An oven door hooks into two of these, so we need 80,000 a year. Measure from the door's pivot axis, in the hinge's middle plane.

The front frame is 0.76 mm steel. Its back is 26.3 mm behind the pivot where screws can pass, 5 mm below and 100 mm above it. Higher up the frame is pressed 1.5 mm further forward.

The hinge arm, 3 mm thick, comes through a window in the frame. A notch in it must rest on an edge 13 mm above the pivot, and its tail bears upward on an 8 mm bush, 62 mm behind and 35 mm above. The arm is tilted in from the front, through an opening up to 47 mm above the pivot. A latch 1.5 mm thick then lies beside it under the opening's top end.

Insulation starts 8.5 mm to one side, and a tie crosses 387 mm above the pivot. With a dish on the open door, each hinge passes on 21 Nm, which tries to tip the receiver forward. The thin frame must survive that.

The frame is the weak neighbour. Two screws 105 mm apart would load it with 21 / 0.105 = 200 N. I make the receiver a post 398 mm long, up to just under the tie. A bead near its top bears on the frame 376 mm above the lower screw, where the force is only 56 N. The bead is 1.5 mm high, to reach the part of the frame that is pressed forward.

The post is a U, stamped from 1.52 mm S355 and zinc plated. At 16 mm wide it just clears the insulation. Its legs are 20 mm deep for most of the length and widen round the pin, which they hold on both sides in 5.2 mm holes.

The web has a slot 3.4 mm wide, from 13 to 47 mm above the pivot. The arm's notch sits on its lower end. The top 8 mm are widened to 6.7 mm, so the latch finds room beside the arm.

The model, in FreeCAD:

```python
"""Hinge receiver. A post behind the frame: a bead at its top bears on the frame's raised field, which spreads the door's moment over the oven's height."""

import FreeCAD as App
import Part
from FreeCAD import Vector

ENAMELLED = 0.76
HEAVY = 1.52
ARM_T = 3.04
PILOT = 3.3
RIVET_HOLE = 5.2
FRAME_STEP = 1.5
FRAME_BACK = FRAME_STEP + ENAMELLED
PIVOT_Y = -24
PIVOT_Z = 256
RECEIVER_Z, SLOT_Z = (251, 356), (13, 47)
RECEIVER_IN, RECEIVER_TOP, RECEIVER_LEG, TAIL_PIN = 13, 640, 20, (62, 35)
BEAD, BEAD_Z = (12, 3), RECEIVER_TOP - 13  # on the receiver's web
RECEIVER_W = RECEIVER_IN + 2 * HEAVY
RECEIVER_WEB = FRAME_BACK - PIVOT_Y
LATCH_NOSE = 8

RECEIVER_SCREWS = [(0, z - PIVOT_Z) for z in RECEIVER_Z]


def pad(size, corner, height, root):
    """A rounded rectangle that narrows as it rises."""
    length, width = size
    block = Part.makeBox(length, width, root + height, Vector(-length / 2, -width / 2, -root))
    block = block.makeFillet(corner, [e for e in block.Edges if e.BoundBox.ZLength > height])
    rim = [e for e in block.Edges if all(abs(v.Z - height) < 1e-6 for v in e.Vertexes)]
    return block.makeChamfer(height, rim)


def upright_edges(shape, y):
    """The vertical edges that lie at y."""
    return [
        e for e in shape.Edges
        if e.BoundBox.ZLength > 1 and all(abs(v.Y - y) < 1e-6 for v in e.Vertexes)
    ]


half, web, low, high = RECEIVER_W / 2, RECEIVER_WEB, RECEIVER_Z[0] - PIVOT_Z - 9, RECEIVER_TOP - PIVOT_Z
deep, leg, pin = TAIL_PIN[0] + 10, web + RECEIVER_LEG, TAIL_PIN[1]

profile = [(web, low), (leg, low), (deep, pin - 12), (deep, pin + 12), (leg, pin + 75), (leg, high), (web, high)]
outline = Part.makePolygon([Vector(-half, y, z) for y, z in profile + profile[:1]])
receiver = Part.Face(outline).extrude(Vector(2 * half, 0, 0))
receiver = receiver.makeFillet(2 * HEAVY, upright_edges(receiver, web))

channel = Part.makeBox(RECEIVER_IN, deep, high - low, Vector(-RECEIVER_IN / 2, web + HEAVY, low))
channel = channel.makeFillet(HEAVY, upright_edges(channel, web + HEAVY))
receiver = receiver.cut(channel)

slot_w, latch_w = ARM_T + 0.4, ARM_T + 2 * HEAVY + 0.6
slot = Part.makeBox(slot_w, 2 * HEAVY, SLOT_Z[1] - SLOT_Z[0], Vector(-slot_w / 2, web - HEAVY, SLOT_Z[0]))
latch = Part.makeBox(latch_w, 2 * HEAVY, LATCH_NOSE, Vector(-latch_w / 2, web - HEAVY, SLOT_Z[1] - LATCH_NOSE))
rivet = Part.makeCylinder(RIVET_HOLE / 2, 2 * (half + 1), Vector(-half - 1, *TAIL_PIN), Vector(1, 0, 0))
receiver = receiver.cut(slot).cut(latch).cut(rivet)

# The root of the bead is sunk in the web
bead = pad([side + 2 * FRAME_STEP for side in BEAD], 1 + FRAME_STEP, FRAME_STEP, HEAVY / 2)
bead.Placement = App.Placement(
    Vector(0, web, BEAD_Z - PIVOT_Z),
    App.Rotation(Vector(0, 0, 1), Vector(-1, 0, 0), Vector(0, -1, 0)),
)
receiver = receiver.fuse(bead).cut(bead.translated(Vector(0, HEAVY, 0)))

for x, z in RECEIVER_SCREWS:
    screw = Part.makeCylinder(PILOT / 2, 3.5, Vector(x, FRAME_STEP - PIVOT_Y, z), Vector(0, 1, 0))
    receiver = receiver.cut(screw)

result = receiver.removeSplitter()
Part.show(result)
```
